- Carries all fixed parts of a mains supply in a bay 150 wide × 86 high × 140 mm deep.
- Datum: rear face, lower left corner from outside; (across, up), in mm.
- Host's 6-32 screws, rear: (6, 6), (144, 6), (144, 70), (30, 80). They carry 21 N, 70 forward.
- Rear: 80 mm fan at (75, 43), screws on a 71.5 square; inlet opening 20 × 27.5 at (125.5, 46); switch 19.2 × 13 at (125.5, 71); M4 earth stud (121, 19).
- Front: bushing hole 23.2 at (14, 41), with a 16.4 slot to the near side.
- Six 4.2 board posts, (across, forward): (9, 16), (141, 16), (9, 130), (141, 130), (64, 33.5), (64, 130).
- A 1 mm cover closes top and sides. M3 screws: front (5 and 145, 21 and 74.5); rear (5 and 145, 21.5); top, 5.5 forward, 20 and 130 across.
- Air flows front to rear. A 15 mm pin mustn't reach the live board, right half, 7.6 up.
- 20,000 a year.

Floor, front and rear wall are one piece, so everything fixed stays together when the cover is off. It is 1 mm DC01 steel, nickel-plated, from a progressive die, which the volume pays for. All bends have a 0.5 mm inside radius, with relief slots beside the lips, the lands and the front ledge.

Three 6 mm lips on each side and two rear flanges back up the cover's sides. A ledge on each wall carries its top. The rear ledge is 10 mm wide for the screws, but cut back to 4.5 mm over 82 mm so that the fan can be lowered in.

Threads sit in collars 2 mm long, because 1 mm holds only 1.3 turns of 6-32. Two lands in the rear wall are set in by one sheet, so the cover's ears lie flush.

Vents are hexagons 5 mm across flats, 6.1 mm apart. Their flats face each other, which leaves webs of 6.1 - 5 = 1.1 mm. Corner to corner, the webs would be only 6.1 - 5.77 = 0.33 mm, too thin to punch in 1 mm sheet. On the live side they start 19 mm above the board, beyond the pin's reach. A slanted pin through low vents just left of the middle would reach the live half too: the lowest would be 3 mm left of the middle and 1 mm above the board, whose edge is 5.5 mm behind the wall's outer face, so the live half would be √(3² + 5.5²) = 6.3 mm away and the pin is 15 mm long. So the ten vents that would be less than 27 mm up and within 18 mm left of the middle are left out. The other low vents end 15.8 mm or more left of the middle, at least √(15.8² + 5.5²) = 16.7 mm from the live half. The test with the pin is still to be done.

The model, in CadQuery:

```python
"""Base.

The origin is the middle of the floor's underside: x runs from the front wall to the rear, y to the right as seen from outside the rear, z up.
The brief's across, up and forward are y + 75, z and 70 - x.
"""

import math
import cadquery as cq

DEPTH, WIDTH, HEIGHT = 140, 150, 86
T, R = 1, 0.5  # sheet, inside radius of bends
RO = R + T
FRONT, REAR, SIDE = -DEPTH / 2, DEPTH / 2, WIDTH / 2
SEAT = SIDE - T - 0.1  # outer faces of the lips and flanges that the cover's sides lie on
GAP = 0.2
RELIEF = 2
TIP_R = 1
LIPS = [(-50, 20), (0, 40), (50, 20)]  # middle, length
LIP_H = 6
LIP_END = LIPS[-1][0] + LIPS[-1][1] / 2 + RELIEF
REAR_STEP = (14.5, 33.5)  # bottom and top of the step in the rear wall for the cover's ear, below the rear flange
REAR_EAR_L, LAND_Z, LAND_Y, JOGGLE = 10, 21.5, 62, 30  # that ear is screwed to a land, joggled one sheet into the rear wall
LAND_END = SIDE - RO - 0.1
FLANGE_TOP = 82.5
FLANGE_W, LEDGE_W, LEDGE_L = 7, 10, 140  # side flanges and top ledge of the rear wall
FRONT_LEDGE_W, FRONT_LEDGE_L = 4.5, 130
FAN_NOTCH = 82  # the rear ledge is as narrow as the front one where the fan goes in
EAR_Z, EAR_W = (21, 74.5), 10  # the cover's ears behind the front wall
EAR_Y = 70
TOP_SCREWS = [(64.5, -55), (64.5, 55)]
FRONT_SCREWS = [(s * EAR_Y, z) for s in (-1, 1) for z in EAR_Z]
REAR_SCREWS = [(s * EAR_Y, LAND_Z) for s in (-1, 1)]
M3, M3_CLEAR, M3_SINK, COLLAR_H = 3, 3.8, 5, 1
ATX_HOLES = [(-69, 6), (69, 6), (69, 70), (-45, 80)]  # ATX rear face, 6-32 UNC
ATX_D = 3.5
VENT, VENT_PITCH, VENT_ROWS, VENT_Y, GRILLE_R = 5, 6.1, 14, 61, 36  # honeycombs
VENT_LOW = 27  # no vents below this before the mains side
VENT_LEFT = 18  # nor so far to the left of it, where a slanted pin would reach it
FAN_Z = HEIGHT / 2
FAN_P = 71.5
FAN_CLEAR = 5.2
FAN_SINK = 6.4
FAN_SCREWS = [(a * FAN_P / 2, FAN_Z + b * FAN_P / 2) for a in (-1, 1) for b in (-1, 1)]
INLET_AT, INLET_CUT = (50.5, 46), (20, 27.5)  # IEC 60320 C14
SWITCH_AT, SWITCH_CUT = (50.5, 71), (19.2, 13)
STUD_AT = (46, 19)
STUD_D = 4
BUSH_AT, BUSH_HOLE, THROAT = (-61, 41), 23.2, 16.4
BUSH_FLANGE = 29
STANDOFF_D = 4.2
MOUNTS = [(x, y) for x in (-60, 54) for y in (-66, 66)] + [(x, -11) for x in (-60, 36.5)]
FRONT_FACE = cq.Workplane("YZ", origin=(FRONT, 0, 0))
REAR_FACE = cq.Workplane("YZ", origin=(REAR, 0, 0))


def honeycomb(rows):
    """Middles of the vent holes, as y and z."""
    return [((i + j % 2 / 2) * VENT_PITCH, FAN_Z + (j + (1 - rows % 2) / 2) * VENT_PITCH * math.sin(math.radians(60)))
            for j in range(-(rows // 2), rows - rows // 2) for i in range(-11, 11)]


FRONT_VENTS = [(y, z) for y, z in honeycomb(VENT_ROWS)
               if abs(y) <= VENT_Y and (y < -VENT_LEFT or z > VENT_LOW) and math.dist((y, z), BUSH_AT) > BUSH_FLANGE / 2 + VENT]
REAR_VENTS = [p for p in honeycomb(VENT_ROWS + 1) if math.dist(p, (0, FAN_Z)) < GRILLE_R]


def flange(at, out, rise, width, reach):
    """A bend and its leg; "at" is the middle of the outer corner."""
    c = math.sqrt(0.5)
    leg = (
        cq.Workplane("XZ", origin=(0, width / 2, 0))
        .moveTo(-RO, 0)
        .threePointArc((-RO + RO * c, RO - RO * c), (0, RO))
        .lineTo(0, reach)
        .lineTo(-T, reach)
        .lineTo(-T, RO)
        .threePointArc((-RO + R * c, RO - R * c), (-RO, T))
        .close()
        .extrude(width)
        .faces(">Z").edges("|X").fillet(TIP_R)
    )
    return leg.val().moved(cq.Location(cq.Plane(at, out, rise)))


def collar(body, face, points, d):
    """The metal drawn up round a tapped hole."""
    return (
        body.copyWorkplane(face)
        .pushPoints(points).circle((d + T) / 2).extrude(-(T + COLLAR_H))
        .pushPoints(points).circle(d / 2).cutBlind(-(T + COLLAR_H))
    )


JOGGLE_RUN, JOGGLE_SKEW = T / math.tan(math.radians(JOGGLE)), T * math.tan(math.radians(JOGGLE / 2))
LAND_ROOT = LAND_Y - T


def land():
    """The tongue of the rear wall, on the +y side, that a rear ear of the cover lies on."""
    outside = [(REAR, LAND_Y + JOGGLE_SKEW), (REAR - T, LAND_Y + JOGGLE_SKEW + JOGGLE_RUN)]
    inside = [(REAR - 2 * T, LAND_Y + JOGGLE_RUN), (REAR - T, LAND_Y)]
    tongue = (
        cq.Workplane(origin=(0, 0, LAND_Z - EAR_W / 2))
        .polyline([(REAR, LAND_ROOT), *outside, (REAR - T, LAND_END), (REAR - 2 * T, LAND_END), *inside, (REAR - T, LAND_ROOT)])
        .close()
        .extrude(EAR_W)
    )
    for (x, y), radius in zip(outside + inside, (RO, R, RO, R)):
        tongue = tongue.edges(cq.selectors.NearestToPointSelector((x, y, LAND_Z))).fillet(radius)
    return tongue.faces(">Y").edges("|X").fillet(R)


base = (
    cq.Workplane()
    .rect(DEPTH - 2 * RO, WIDTH)
    .extrude(T)
    .pushPoints([(DEPTH / 2 - LIP_END, -SIDE), (DEPTH / 2 - LIP_END, SIDE)])
    .rect(DEPTH, 2 * (SIDE - SEAT))
    .cutBlind(T)
)
for x, length in LIPS:
    base = (
        base.pushPoints([(x, -SIDE), (x, SIDE)])
        .rect(length, 2 * (SIDE - SEAT + RO))
        .cutBlind(T)
        .pushPoints([(x + a * (length + RELIEF) / 2, s * SIDE) for a in (-1, 1) for s in (-1, 1)])
        .slot2D(2 * (SIDE - SEAT + RO) + RELIEF, RELIEF, 90)
        .cutBlind(T)
    )
base = base.pushPoints(MOUNTS).circle(STANDOFF_D / 2).cutBlind(T)
base = base.union(flange((FRONT, 0, 0), (-1, 0, 0), (0, 0, 1), WIDTH, HEIGHT))
base = base.union(flange((REAR, 0, 0), (1, 0, 0), (0, 0, 1), 2 * SEAT, HEIGHT - T - RO))

base = (
    base.copyWorkplane(FRONT_FACE)
    .pushPoints([BUSH_AT])
    .circle(BUSH_HOLE / 2)
    .cutBlind(T)
    .pushPoints([(BUSH_AT[0] - BUSH_HOLE / 2, BUSH_AT[1])])
    .rect(BUSH_HOLE, THROAT)
    .cutBlind(T)
    .pushPoints([(0, HEIGHT - T - RO + HEIGHT / 2)])
    .rect(FRONT_LEDGE_L, HEIGHT)
    .cutBlind(T)
    .pushPoints([(s * (FRONT_LEDGE_L + RELIEF) / 2, HEIGHT) for s in (-1, 1)])
    .slot2D(2 * (T + RO) + RELIEF, RELIEF, 90)
    .cutBlind(T)
)
base = base.union(flange((FRONT, 0, HEIGHT - T), (0, 0, 1), (1, 0, 0), FRONT_LEDGE_L, FRONT_LEDGE_W))

for at, size in ((INLET_AT, INLET_CUT), (SWITCH_AT, SWITCH_CUT)):
    base = base.cut(REAR_FACE.center(*at).rect(*size).extrude(-T).edges("|X").fillet(R))
base = base.copyWorkplane(REAR_FACE).pushPoints([STUD_AT]).circle(STUD_D / 2).cutBlind(-T)
for z, edge in ((REAR_STEP[1], SEAT - RO), (FLANGE_TOP, LEDGE_L / 2)):
    base = (
        base.pushPoints([(-SIDE, z + HEIGHT / 2), (SIDE, z + HEIGHT / 2)])
        .rect(2 * (SIDE - edge), HEIGHT)
        .cutBlind(-T)
    )
base = (
    base.pushPoints([(-SIDE, sum(REAR_STEP) / 2), (SIDE, sum(REAR_STEP) / 2)])
    .rect(2 * (REAR_EAR_L + GAP), REAR_STEP[1] - REAR_STEP[0])
    .cutBlind(-T)
    .pushPoints([(-SIDE, LAND_Z), (SIDE, LAND_Z)])
    .rect(2 * (SIDE - LAND_ROOT), EAR_W)
    .cutBlind(-T)
    .pushPoints([(s * SIDE, LAND_Z + a * (EAR_W + RELIEF) / 2) for s in (-1, 1) for a in (-1, 1)])
    .slot2D(2 * (SIDE - LAND_ROOT) + RELIEF, RELIEF)
    .cutBlind(-T)
)
base = base.union(land()).union(land().mirror("XZ"))

base = base.union(flange((REAR, 0, HEIGHT - T), (0, 0, 1), (-1, 0, 0), LEDGE_L, LEDGE_W))
base = base.cut(
    cq.Workplane(origin=(REAR - FRONT_LEDGE_W - LEDGE_W / 2, 0, HEIGHT))
    .rect(LEDGE_W, FAN_NOTCH)
    .extrude(-2 * T)
    .edges("|Z").fillet(R)
)
for s in (-1, 1):
    base = base.union(
        flange((REAR, s * SEAT, (REAR_STEP[1] + FLANGE_TOP) / 2), (0, s, 0), (-1, 0, 0), FLANGE_TOP - REAR_STEP[1], FLANGE_W)
    )
    for x, length in LIPS:
        base = base.union(flange((x, s * SEAT, 0), (0, s, 0), (0, 0, 1), length, LIP_H))

base = collar(base, REAR_FACE, ATX_HOLES, ATX_D)
base = collar(base, cq.Workplane(origin=(0, 0, HEIGHT - T)), TOP_SCREWS, M3)
base = collar(base, cq.Workplane("YZ", origin=(REAR - T, 0, 0)), REAR_SCREWS, M3)
base = (
    base.copyWorkplane(cq.Workplane("ZY", origin=(FRONT, 0, 0)))
    .pushPoints([(z, y) for y, z in FRONT_SCREWS])
    .cskHole(M3_CLEAR, M3_SINK, 90, T)
)
base = base.copyWorkplane(REAR_FACE).pushPoints(FAN_SCREWS).cskHole(FAN_CLEAR, FAN_SINK, 90, T)
for face, vents, depth in ((FRONT_FACE, FRONT_VENTS, T), (REAR_FACE, REAR_VENTS, -T)):
    base = (
        base.copyWorkplane(face)
        .pushPoints(vents)
        .polygon(6, VENT, circumscribed=True)
        .cutBlind(depth)
    )

result = base
```
